Please design the upper cover of a 1.5 kg inspection quadcopter, 800 a year, for outdoor use. Datum: centre plane x = 0, floor z = 0, nose toward -y.

- It closes the middle shell's rim at z = 103, which is 72 mm wide and runs from y = -144 to 75. Tabs rise inside the rim at y = -105 and 48.
- Boards and their plugs below reach z = 110.3, and loose wires 112. A motor board gives off warm air.
- A camera bracket sits on the back at z = 118, with M2.5 screws at (±16, -96) and (±16, -21). People will lift the aircraft by that camera: 15 N over the four.
- USB-C sockets, 10.4 x 4.6 x 7.5: one faces up at (0, -92), one faces back with its mouth at y = 70.5, z = 108.2, under a 24 x 7.4 flap.
- Four round cameras, 10.5 mm necks, centred on the rim at (±25.2, -132.7) and (±26.6, 63), look out 47° forward and back of sideways.
- An antenna stands at (0, 16), with screws at x = ±16.5. A hollow tower, 48 mm wide and bonded to the back from y = -13 to 45, covers it.

A large, curved, thin cover with many seats suits injection moulding. PC-ABS takes knocks, and a 1.5 mm wall keeps it light.

The aircraft's weight lies toward the bracket's rear screws, so these two may take nearly all of it when it is lifted, about 8 N each. All four come out whenever the camera is taken off. So each gets a 7 mm boss with a blind 3.48 mm hole for a heat-set brass insert, rather than a thread in plastic.

Bulges of 12 mm radius grow out of the corners round the cameras. Each seat is split at the rim, so a camera is laid in from above and trapped by this shell.

The rear socket sits at the bottom of a well, between two cheeks whose shoulders take the push of a plug. The upper socket has a collar to bond to.

Four screws go in from the flanks, through flat pads that draw against the tabs, which leaves the back clear for the bracket. Two slots in each flank let the warm air out. Slides in the mould form these side features.

The model, in FreeCAD:

```python
"""Top shell."""

import math
import FreeCAD as App
import Part
from FreeCAD import Vector

SIDES = (1, -1)  # left, right
GLUE = 0.05  # bond line
PILOT = {1.6: 1.25, 1.7: 1.35, 2: 1.6}  # holes for thread-forming screws
CLEAR = {1.6: 1.8, 1.7: 2.0, 2: 2.4, 2.5: 2.9}  # clearance holes
WALL = 1.5
SEAM_Z = 103
BACK_Z = 118
TAIL_Y = 74
SEAM = [(20, -144, 9), (35.8, -131, 9), (36, -100, 14), (31, -58, 20), (31, 30, 14), (36, 58, 10), (27.4, TAIL_Y + 1, 2)]
BACK = [(SEAM_Z, SEAM),
        (109, [(20, -140.5, 9), (34.3, -129, 9), (34.8, -100, 14), (30, -58, 20), (30, 30, 14), (34.5, 57, 10), (25, TAIL_Y - 0.5, 4)]),
        (114, [(19, -133, 8), (31, -124, 8), (31.5, -100, 13), (28, -58, 20), (28, 30, 14), (30.5, 55, 9), (22.5, 69, 6)]),
        (BACK_Z, [(16, -116, 6), (24, -111, 5), (26, -98, 6), (24.8, -58, 18), (25, 30, 12), (25, 50, 5), (19, 59, 5)])]
EYE_R, EYE_FLAT, EYE_NECK = 12, 9.2, 10.6  # bulge round each fisheye camera, its flat, and the seat
EYE_KEY = 4.5  # to the flat that sets each camera upright; it lies below the rim, in the middle shell
EYES = [((25.2, -132.7), -47), ((26.6, 63), 47)]  # centre, and the way it looks
BACK_VENTS = [34, 40]  # slots in each flank
GATE_SINK = 0.6
TAB_YS = (-105, 48)
TAB_Z = SEAM_Z + 3.5
TOWER_Y = 16
TOWER = [(BACK_Z, [(21, -29, 13), (24, 29, 13)]), (128, [(19.5, -25, 13), (21.5, 22, 13)]), (143, [(18, -21, 13), (19, 18, 13)]), (148, [(13.5, -16, 10), (14, 13, 10)])]
TOWER_GATE = (5.4, 2.4)  # a pocket in the back, under the tower's rear rim, takes the stub of its gate: width and length
BOSS_D = 4.4
MOUNT_SCREWS = [(16, -96), (16, -21)]  # accessory screw points; a straight key reaches the rear pair with the UV camera turned up
PORT_Y, TAIL_PORT_Z = -92, SEAM_Z + 5.2
TETHER = (2.25, 2.2, 3.4, 7)
ANTENNA_D = 26
ANTENNA_EAR = 16.5
SOCKET_W = 10.4
SOCKET_H = 4.6
SOCKET_L = 7.5
FLAP_W, FLAP_H, FLAP_Y, WELL_WALL, FLAP_TETHER_X = 24, 7.4, TAIL_Y - 3.5, 1.2, 9.3  # the service port's well takes a USB-C overmould of 12.35 x 6.5

XY = App.Placement()
XZ = App.Placement(Vector(), App.Rotation(Vector(1, 0, 0), 90))  # z along -y
YZ = App.Placement(Vector(), App.Rotation(Vector(1, 1, 1), 120))  # x along y, z along x


def polar(radius, angle):
    return radius * math.cos(math.radians(angle)), radius * math.sin(math.radians(angle))


def slope(angle):
    return math.tan(math.radians(angle))


def sided(point, side):
    x, y, z = point
    return Vector(side * x, y, z)


def frame(origin, z_dir, x_near):
    """A place with its z along z_dir, and its x as near to x_near as can be."""
    z, x = Vector(z_dir).normalize(), Vector(x_near)
    x = (x - z * x.dot(z)).normalize()
    return App.Placement(Vector(origin), App.Rotation(x, z.cross(x), z, "ZXY"))


def placed(shape, place):
    return shape.transformed(place.toMatrix())


def both(half):
    """An outline that is symmetric about x = 0, from its +x half."""
    return [*half, *((-x, y, back) for x, y, back in reversed(half) if x)]


def oblong(width, length, back, x=0, y=0):
    return [(x + i * width / 2, y + j * length / 2, back) for i, j in ((1, -1), (1, 1), (-1, 1), (-1, -1))]


def outline(corners, z=0):
    """The closed wire of an outline: straights, and a parabola at each corner."""
    points, bends = [Vector(x, y, z) for x, y, _ in corners], []
    for k, here in enumerate(points):
        legs = points[k - 1] - here, points[(k + 1) % len(points)] - here
        start, end = (here + leg * min(corners[k][2] / leg.Length, 0.47) for leg in legs)
        bends.append((start, here, end))
    edges = []
    for bend, after in zip(bends, bends[1:] + bends[:1]):
        curve = Part.BezierCurve()
        curve.setPoles(list(bend))
        edges += [curve.toShape(), Part.LineSegment(bend[2], after[0]).toShape()]
    return Part.Wire(edges)


def inset(corners, by, rates=None):
    """An anticlockwise outline moved inward. rates: how fast each corner moves with height, for a wall that leans."""
    points, moved = [Vector(x, y, 0) for x, y, _ in corners], []
    for k, here in enumerate(points):
        a, b = (here - points[k - 1]).normalize(), (points[(k + 1) % len(points)] - here).normalize()
        inward = Vector(-a.y - b.y, a.x + b.x, 0).normalize()
        half = inward.dot(Vector(-a.y, a.x, 0))
        step = by * (math.hypot(1, half * inward.dot(Vector(*rates[k], 0))) if rates else 1)
        to = here + inward * (step / half)
        moved.append((to.x, to.y, max(corners[k][2] - step * a.cross(b).z / (1 + a.dot(b)), 0.3 * corners[k][2])))
    return moved


def stacked(*levels, at=XY):
    """A ruled solid through levels (z, outline)."""
    return Part.makeLoft([placed(outline(corners, z), at) for z, corners in levels], True, True)


def drafted(corners, z0, z1, draft=1.0, at=XY):
    """An outline drawn from z0 to z1, narrowing by the draft."""
    return stacked((z0, corners), (z1, inset(corners, abs(z1 - z0) * slope(draft))), at=at)


def between(levels, z):
    """The outline at height z, on curves through the levels that never overshoot them; straight on beyond the ends."""
    heights, rows = [h for h, _ in levels], [[v for corner in corners for v in corner] for _, corners in levels]
    rates = [[(v - u) / (b - a) for u, v in zip(p, q)] for a, b, p, q in zip(heights, heights[1:], rows, rows[1:])]
    leans = [rates[0], *([2 * p * q / (p + q) if p * q > 0 else 0 for p, q in zip(a, b)] for a, b in zip(rates, rates[1:])), rates[-1]]
    k = min(max(sum(h <= z for h in heights) - 1, 0), len(rates) - 1)
    h = heights[k + 1] - heights[k]
    t = (z - heights[k]) / h
    if 0 <= t <= 1:
        row = [(1 + 2 * t) * (1 - t) ** 2 * a + t * (1 - t) ** 2 * h * p + t * t * (3 - 2 * t) * b + t * t * (t - 1) * h * q for a, b, p, q in zip(rows[k], rows[k + 1], leans[k], leans[k + 1])]
    else:
        row = [a + rate * t * h for a, rate in zip(rows[k], rates[k])]
    return list(zip(row[::3], row[1::3], row[2::3]))


def section(levels, z, wall=0.0):
    """The whole outline of a symmetric skin at height z, or of the room behind its wall."""
    here, lower, upper = (both(between(levels, z + dz)) for dz in (0, -0.8, 0.8))
    return inset(here, wall, [((b[0] - a[0]) / 1.6, (b[1] - a[1]) / 1.6) for a, b in zip(lower, upper)]) if wall else here


def skin(levels, wall=0.0, z0=None, z1=None, count=9):
    """A smooth solid through levels (z, half outline), lofted at even steps along its flank; with wall, the room inside."""
    z0, z1 = levels[0][0] if z0 is None else z0, levels[-1][0] if z1 is None else z1
    fine = [z0 + (z1 - z0) * k / 100 for k in range(101)]
    rings = [between(levels, z) for z in fine]
    run = [0]
    for a, b in zip(rings, rings[1:]):
        run.append(run[-1] + sum(math.hypot(q[0] - p[0], q[1] - p[1], fine[1] - z0) for p, q in zip(a, b)))
    heights = [min(zip(run, fine), key=lambda step: abs(step[0] - run[-1] * k / (count - 1)))[1] for k in range(count)]
    return Part.makeLoft([outline(section(levels, z, wall), z) for z in heights], True, False, False, 8)


def rod(start, end, d, draft=0.0):
    """A pin, boss or hole from start to end; d at the start, narrowing by the draft."""
    start, end = Vector(start), Vector(end)
    length = (end - start).Length
    if draft:
        return Part.makeCone(d / 2, d / 2 - length * slope(draft), length, start, end - start)
    return Part.makeCylinder(d / 2, length, start, end - start)


def block(x0, x1, y0, y1, z0, z1):
    return Part.makeBox(abs(x1 - x0), abs(y1 - y0), abs(z1 - z0), Vector(min(x0, x1), min(y0, y1), min(z0, z1)))


def pair(shape):
    """A feature of the left side, and its twin on the right."""
    return [shape, shape.mirror(Vector(0, 0, 0), Vector(1, 0, 0))]


def eye_places():
    """Each corner camera's place: z along its line of sight, from the middle of its bulge."""
    return [frame(sided((*centre, SEAM_Z), side), sided((*polar(1, angle), 0), side), (0, 0, 1)) for centre, angle in EYES for side in SIDES]


def bulges(wall=0.0):
    dome = Part.makeSphere(EYE_R - wall, Vector(0, 0, 0), Vector(0, 0, 1), -60, 90, 360)
    dome = dome.rotated(Vector(0, 0, 0), Vector(0, 0, 1), 180)
    dome = dome.common(block(-20, 20, -20, 20, -20, EYE_FLAT - wall)).Solids[0]
    return [placed(dome, place) for place in eye_places()]


def keyed_neck(d, key, z0, z1):
    """A round with a flat on its -x side."""
    return rod((0, 0, z0), (0, 0, z1), d).cut(block(-d, -key, -d, d, z0 - 1, z1 + 1)).Solids[0]


def eye_seats(past=6):
    return [placed(keyed_neck(EYE_NECK, EYE_KEY, 3, EYE_FLAT + past), place) for place in eye_places()]


def tab_x(y):
    """How far out the top shell's inner wall stands at a side screw."""
    corners = section(BACK, TAB_Z, WALL)
    return next(a[0] + (b[0] - a[0]) * (y - a[1]) / (b[1] - a[1]) for a, b in zip(corners, corners[1:]) if a[1] <= y < b[1])


def side_screws():
    """Places of the screws through the top shell's flanks: z points out, from the head's seat."""
    return [frame((side * (tab_x(y) + 0.7), y, TAB_Z), (side, 0, 0), (0, 0, 1)) for y in TAB_YS for side in SIDES]


def back_room(wall=WALL):
    return skin(BACK, wall, SEAM_Z - 1, BACK_Z - wall).fuse(bulges(wall))


def tail_port():
    """The well in which the service socket and its flap sit."""
    return drafted(oblong(FLAP_W, FLAP_H, 1.5, 0, TAIL_PORT_Z), -FLAP_Y, -TAIL_Y - 4, -0.6, at=XZ)


def port_holes():
    """Through the well's floor: for the socket, and for the flap's tether."""
    window = drafted(oblong(SOCKET_W + 2 * GLUE, SOCKET_H + 2 * GLUE, 1, 0, TAIL_PORT_Z), -FLAP_Y - 1, WELL_WALL + 0.3 - FLAP_Y, 0, at=XZ)
    return [window, rod((FLAP_TETHER_X, FLAP_Y + 1, TAIL_PORT_Z), (FLAP_TETHER_X, FLAP_Y - WELL_WALL - 0.3, TAIL_PORT_Z), TETHER[1])]


def port_walls():
    """The well, and two cheeks whose shoulders take the push of a plug."""
    low, back, inner = TAIL_PORT_Z - FLAP_H / 2 - WELL_WALL, FLAP_Y - SOCKET_L, SOCKET_W / 2 + GLUE
    well = drafted(oblong(FLAP_W + 2 * WELL_WALL, 8, 0.3, 0, FLAP_Y - WELL_WALL + 4), low, BACK_Z, -0.6)
    cheek = [(inner, FLAP_Y - 1, 0.1), (inner, back, 0.1), (inner - 2.4, back, 0.1), (inner - 2.4, back - WELL_WALL, 0.1), (inner + WELL_WALL, back - WELL_WALL, 0.5), (inner + WELL_WALL, FLAP_Y - 1, 0.1)]
    cheek = stacked((TAIL_PORT_Z - SOCKET_H / 2, inset(cheek, 0.05)), (BACK_Z, inset(cheek, -0.07)))
    return well.fuse(pair(cheek)).common(skin(BACK, 0.7, SEAM_Z - 1, BACK_Z - 0.7))


def screw_pads():
    """Flat faces in the top shell, which the side screws draw against the tabs."""
    room = skin(BACK, 0.7, SEAM_Z - 1, BACK_Z - 0.7)
    pads = [drafted(oblong(6, 5.4, 0.4, tab_x(y) + 2.41, y), SEAM_Z, BACK_Z - 2, -0.6).common(room) for y in TAB_YS]
    return [twin for pad in pads for twin in pair(pad.Solids[0])]


shell = skin(BACK).fuse(bulges())
shell = shell.cut(block(-60, 60, -170, 90, SEAM_Z - 20, SEAM_Z))
shell = shell.cut(back_room())
shell = shell.fuse(screw_pads())
for x, y in MOUNT_SCREWS:
    shell = shell.fuse(pair(rod((x, y, BACK_Z - 0.5), (x, y, BACK_Z - 6.5), 7, 1)))
    shell = shell.cut(pair(rod((x, y, BACK_Z), (x, y, BACK_Z - 5.3), 3.48, 0.6)))  # for an M2.5 heat-set insert, whose knurl melts into the wall and isn't drawn
shell = shell.fuse(drafted(oblong(SOCKET_W + 2.6, SOCKET_H + 2.6, 2, 0, PORT_Y), BACK_Z - 0.5, BACK_Z - 4.5, 0))  # collar of the accessory port
shell = shell.cut(drafted(oblong(SOCKET_W + 2 * GLUE, SOCKET_H + 2 * GLUE, 1, 0, PORT_Y), BACK_Z + 1, BACK_Z - 6, 0))
shell = shell.cut(drafted(oblong(9, 6, 2, 0, TOWER_Y - ANTENNA_D / 2 - 5), BACK_Z + 1, BACK_Z - 3, 0))  # antenna lead
for x in (-ANTENNA_EAR, ANTENNA_EAR):
    shell = shell.fuse(rod((x, TOWER_Y, BACK_Z - 0.5), (x, TOWER_Y, BACK_Z - 6), BOSS_D, 1))
    shell = shell.cut(rod((x, TOWER_Y, BACK_Z), (x, TOWER_Y, BACK_Z - 5), PILOT[2]))
shell = shell.cut(drafted(oblong(*TOWER_GATE, 0.6, 0, TOWER_Y + TOWER[0][1][1][1] + 0.3 - TOWER_GATE[1] / 2), BACK_Z + 1, BACK_Z - GATE_SINK, 3))
shell = shell.fuse(port_walls())
for y in BACK_VENTS:
    shell = shell.cut(pair(drafted([(y - 3, SEAM_Z + 5, 0.8), (y - 0.5, SEAM_Z + 5, 0.8), (y + 2, SEAM_Z + 11, 0.8), (y - 0.5, SEAM_Z + 11, 0.8)], 24, 40, -1, at=YZ)))
shell = shell.cut([tail_port(), *port_holes(), *eye_seats()])
for place in side_screws():
    shell = shell.cut(placed(rod((0, 0, -2), (0, 0, 1), CLEAR[1.7]), place))
    shell = shell.cut(placed(rod((0, 0, 0), (0, 0, 4), 3.6), place))

result = shell.removeSplitter()
Part.show(result)
```
